We need the top of an operator's console. Datum: the outer face of its front sheet, at deck level, and the inner face of one end sheet. The end sheets stand 627 mm apart. The front sheet's top edge is 457 mm up; the console is 305 mm deep and open at the back.

Eleven levers with 9 mm shanks pivot 135 mm back and 335 mm up, the first 140 mm from the end sheet, then every 43 mm. They swing 15 degrees forward and back, and their tips stand 480 mm up. The valve gear beneath reaches 352 mm, and the plate that carries it 357 mm. An emergency-stop valve with an M30 neck goes 245 mm back, 55 mm from the end sheet. A cover for the back opening needs three fixings, 255 mm apart, 354 mm up. Gloved hands, knocks and mud. 40 a year.

The desk has to start high at the front sheet and lie low round the levers, so one strip is folded to do both. It runs level over the front sheet at 460 mm, slopes down, then lies flat at 370 mm. That clears the valve gear by 15 mm and its plate by 10 mm, and leaves 110 mm of lever to hold. At the back it turns down in a 24 mm lip, which stiffens the free edge and takes the cover's three 5 mm holes.

At desk height a lever sweeps about 28 mm, shank included, so each slot is 40 mm long and 18 mm wide. Neighbouring slots keep 25 mm of metal between them. The stop valve gets a 30.5 mm hole in the same flat.

It is 3 mm S235, laser cut with all its openings and folded at three lines to a 4 mm inside radius, then welded between the end sheets.

The part in CadQuery (millimetres):

```python
"""Console desk. x runs back, y up and z along the desk, toward the end sheet that the brief measures from.
The brief's datum lies at x = 635, y = 400, z = 627."""

from math import atan2, cos, degrees, radians, sin
import cadquery as cq

TANK_BEND = 4
CONSOLE, CONSOLE_T, CREST = (635, 940, -528, 105, 770), 3, (672, 722, 860)  # the crest's top edge, its foot, its height
CONSOLE_LIP = 24
LEVERS = 11
LEVER_Y = -385
LEVER_PITCH = 43
LEVER_X = 770
LEVER_SLOT = (40, 18)
COVER_HOLE, LIP_HOLE_PITCH = 5, 255
STOP_BUTTON_AT = (880, -470)
STOP_NECK = (30, 1.5)


def polar(r, angle, centre=(0, 0)):
    return (centre[0] + r * cos(radians(angle)), centre[1] + r * sin(radians(angle)))


def folded(line, t, r):
    """The section of a sheet, t thick, along a middle line, with bends of inside radius r."""
    ways = [degrees(atan2(b[1] - a[1], b[0] - a[0])) for a, b in zip(line, line[1:])]
    bends = []
    for corner, come, go in zip(line[1:], ways, ways[1:]):
        turn = (go - come + 180) % 360 - 180
        side = 90 if turn > 0 else -90
        centre = polar((r + t / 2) / cos(radians(turn / 2)), come + turn / 2 + side, corner)
        right, left = (r + t, r) if turn > 0 else (r, r + t)
        bends.append((centre, come - side, turn, right, left))

    section = cq.Workplane("XY").moveTo(*polar(t / 2, ways[0] - 90, line[0]))
    for centre, start, turn, right, _ in bends:
        section = section.lineTo(*polar(right, start, centre)).threePointArc(
            polar(right, start + turn / 2, centre), polar(right, start + turn, centre))
    section = section.lineTo(*polar(t / 2, ways[-1] - 90, line[-1])).lineTo(*polar(t / 2, ways[-1] + 90, line[-1]))
    for centre, start, turn, _, left in reversed(bends):
        section = section.lineTo(*polar(left, start + turn, centre)).threePointArc(
            polar(left, start + turn / 2, centre), polar(left, start, centre))
    return section.lineTo(*polar(t / 2, ways[0] + 90, line[0])).close()


CONSOLE_WIDTH = CONSOLE[3] - CONSOLE[2] - 2 * CONSOLE_T
LEVER_YS = [LEVER_Y + k * LEVER_PITCH for k in range(LEVERS)]
DESK_LINE = [(CONSOLE[0], CREST[2] - CONSOLE_T / 2), (CREST[0] - 1, CREST[2] - CONSOLE_T / 2), (CREST[1] - 1, CONSOLE[4] - CONSOLE_T / 2),
             (CONSOLE[1] - CONSOLE_T / 2, CONSOLE[4] - CONSOLE_T / 2), (CONSOLE[1] - CONSOLE_T / 2, CONSOLE[4] - CONSOLE_LIP)]

desk = folded(DESK_LINE, CONSOLE_T, TANK_BEND).extrude(CONSOLE_WIDTH)

top = cq.Workplane("XZ", origin=(0, CONSOLE[4], 0))
lever_slots = (
    top.pushPoints([(LEVER_X, CONSOLE[3] - CONSOLE_T - y) for y in LEVER_YS])
    .slot2D(*LEVER_SLOT)
    .extrude(2 * CONSOLE_T, both=True)
)
stop_hole = (
    top.pushPoints([(STOP_BUTTON_AT[0], CONSOLE[3] - CONSOLE_T - STOP_BUTTON_AT[1])])
    .circle(STOP_NECK[0] / 2 + 0.25)
    .extrude(2 * CONSOLE_T, both=True)
)
lip_holes = (
    cq.Workplane("YZ", origin=(CONSOLE[1] - CONSOLE_T, 0, 0))
    .pushPoints([(CONSOLE[4] - CONSOLE_LIP + 8, CONSOLE_WIDTH / 2 + k * LIP_HOLE_PITCH) for k in (-1, 0, 1)])
    .circle(COVER_HOLE / 2)
    .extrude(CONSOLE_T)
)

result = desk.cut(lever_slots).cut(stop_hole).cut(lip_holes)
```
